A robot arm's cable bundle has to be gripped where it enters the base and again in the turret, so that no pull reaches the plugs. At each place the bundle runs through a split rubber block, 38 mm square and 28 mm long, which must be pressed down to a height of 34 mm against a flat metal face. That face is at least 76 mm long across the bundle and has two M4 tapped holes, 30 mm to each side of the bundle's middle. Some damp gets in, and 800 are needed a year.

The squeeze should come from the part's shape, not from how hard someone tightens the screws. A hat-shaped strap does that: its feet land on the face when the roof is 34 mm above it, so the block is always pressed by 4 mm. The side walls stand 38 mm apart and keep the rubber from spreading.

I cut it from 2 mm mild steel, 20 mm wide, and bend it four times with a 2 mm inside radius. Each foot has 14 mm of flat, with a 4.5 mm hole in its middle. That leaves 7 mm from the hole's centre to the bend, enough for a 9 mm washer to lie flat. Overall it is 74 mm long, inside the 76 mm face. Zinc plating after bending covers the cut edges against damp.

CAD program (build123d, mm):

```python
"""Harness clamp. Its feet lie on z = 0, one of them starting at x = 0; the bundle runs along y, its middle at x = 37."""

import math
from typing import NamedTuple
from build123d import *

DRAFT = 1.2
CLEARANCE = {3: 3.4, 4: 4.5, 5: 5.5, 6: 6.6, 8: 9, 10: 11, 12: 13}
INSERT = 38
INSERT_SEATED = 34
CLAMP_SHEET, CLAMP_WIDE, CLAMP_HOLES = 2, 20, 60


class Side(NamedTuple):
    """Where a tool or a screw comes from. Places on it are (u, v) in its plane, at a level along its axis."""
    plane: Plane
    axis: Vector
    sign: int

    @property
    def out(self):
        return self.axis * self.sign

    def point(self, u, v, level):
        return self.plane.from_local_coords((u, v, 0)) + self.axis * level

    def at(self, u, v, level, turn=0):
        return Plane(self.point(u, v, level), x_dir=self.plane.x_dir, z_dir=self.out).location * Rot(0, 0, turn)


TOP, BOTTOM = (Side(Plane.XY, Vector(0, 0, 1), s) for s in (1, -1))


def polar(r, angle, u=0, v=0):
    return u + r * math.cos(math.radians(angle)), v + r * math.sin(math.radians(angle))


def tangents(circles, inset=0):
    """The straight runs of an outline, each as its two ends."""
    rounds = [(Vector(u, v), r - inset) for u, v, r in circles]
    runs = []
    for (a, ra), (b, rb) in zip(rounds, rounds[1:] + rounds[:1]):
        turn = math.atan2((b - a).Y, (b - a).X) - math.acos((ra - rb) / (b - a).length)
        normal = Vector(math.cos(turn), math.sin(turn))
        runs.append((a + normal * ra, b + normal * rb))
    return runs


def outline(circles, inset=0):
    if len(circles) == 1:
        u, v, r = circles[0]
        return Face(Wire.make_circle(r - inset, Plane((u, v, 0))))
    runs, edges = tangents(circles, inset), []
    for (a, b), (c, _) in zip(runs, runs[1:] + runs[:1]):
        edges += [Edge.make_line(a, b), Edge.make_tangent_arc(b, b - a, c)]
    return Face(Wire(edges))


def pad(circles, side, start, end, edge=0, inset=0, draft=DRAFT):
    """An outline drawn out from one level to another with draft, its far edge rounded."""
    face, high = outline(circles, inset), Vector(0, 0, abs(end - start))
    solid = Solid.extrude_taper(face, high, draft) if draft else Solid.extrude(face, high)
    if edge:
        solid = solid.fillet(edge, solid.faces().sort_by(Axis.Z)[-1].edges())
    if (end - start) * side.axis.dot(side.plane.z_dir) < 0:
        solid = solid.mirror(Plane.XY)
    return solid.moved(Pos(side.axis * start) * side.plane.location)


def machined(cuts):
    """Takes features off the part that is being built."""
    if cuts:
        add([solid for cut in cuts for solid in cut.solids()], mode=Mode.SUBTRACT)


class Folded(NamedTuple):
    """A strip along x, its underside on z = 0: straight lengths, and between them bends, positive upward."""
    thick: float
    radius: float
    wide: float
    straights: list
    angles: list

    def runs(self):
        """Each straight's ends on the underside, and its heading."""
        here, heading, out = Vector(0, 0), 0, []
        for long, angle in zip(self.straights, [*self.angles, 0]):
            end = here + Vector(*polar(long, heading))
            out.append((here, end, heading))
            swing = self.radius + self.thick if angle > 0 else -self.radius
            here = end + Vector(*polar(swing, heading + 90)) - Vector(*polar(swing, heading + angle + 90))
            heading += angle
        return out

    def face(self):
        skins = []
        for lift in (0, self.thick):
            runs = [(a + Vector(*polar(lift, h + 90)), b + Vector(*polar(lift, h + 90))) for a, b, h in self.runs()]
            skins.append(([Edge.make_line(a, b) for a, b in runs] + [Edge.make_tangent_arc(b, b - a, c) for (a, b), (c, _) in zip(runs, runs[1:])], runs[0][0], runs[-1][1]))
        (under, a, b), (upper, c, d) = skins
        return Plane.XZ * Face(Wire([*under, *upper, Edge.make_line(a, c), Edge.make_line(b, d)]))


def round_holes(spots, d):
    return [[(u, v, d / 2)] for u, v in spots]


CLAMP_LEG = INSERT_SEATED - 3 * CLAMP_SHEET
CLAMP = Folded(CLAMP_SHEET, CLAMP_SHEET, CLAMP_WIDE, [14, CLAMP_LEG, INSERT - 2 * CLAMP_SHEET, CLAMP_LEG, 14], [90, -90, -90, 90])
CLAMP_WINDOWS = round_holes([(CLAMP.runs()[-1][1].X / 2 + s * CLAMP_HOLES / 2, 0) for s in (-1, 1)], CLEARANCE[4])
strip = CLAMP
windows = CLAMP_WINDOWS
cuts = ()

with BuildPart() as piece:
    extrude(strip.face(), strip.wide / 2, both=True)
    add([pad(w, TOP, -1, sum(strip.straights), draft=0) for w in windows], mode=Mode.SUBTRACT)
    machined(cuts)

result = piece.part
```
